On three slow axes of a robot, a gear sits on a 20 mm shaft beside a ball bearing. The gear must be held at a fixed distance from the bearing, and the part that does this is yours.

Datum: the bearing's outer face. Its inner ring runs from 20 to 23.8 in diameter, and its standing outer ring begins at about 24.4. The gear's hub, 30 across, starts 5 away. Between them lies a fixed plate, 4 thick, with a 27 mm hole round the shaft. Gear, inner ring and shaft turn together; plate and outer ring stand still.

A retaining ring behind the gear takes any pull on the shaft. The most it sees is an arm's weight with the robot laid on its side, about 20 N. The part is slid on by hand. With three in each robot we need 180 a year.

The part turns with the shaft, so it may touch the inner ring but not the outer one. That settles the outside: 23.6 bears on nearly the whole face of the inner ring, stays clear of the outer ring, and leaves 1.7 all round in the plate's hole.

The bore is 20.1, so the spacer slides over the shaft by hand. The length is 5, which carries the gear's hub 1 clear of the 4 mm plate.

The wall is 1.75. Its end face has an area of about 100 mm², so 20 N presses with about 0.2 MPa, and strength doesn't decide the material. Aluminium 6061-T6 turns quickly from bar, and lathe-faced ends come out parallel, which matters here because a skewed end would tip the gear. The outer edges are broken by 0.3.

CAD program (OpenSCAD, mm):

```openscad
// Gear spacer.

$fn = 96;

SHAFT_D = 20;
SHAFT_SHOULDER_D = 23;
GEAR_SPACER = 5;

d = SHAFT_SHOULDER_D + 0.6;
bore = SHAFT_D + 0.1;
length = GEAR_SPACER;
chamfer = 0.3;

rotate_extrude()
    polygon([
        [bore / 2, 0],
        [d / 2 - chamfer, 0],
        [d / 2, chamfer],
        [d / 2, length - chamfer],
        [d / 2 - chamfer, length],
        [bore / 2, length]
    ]);
```
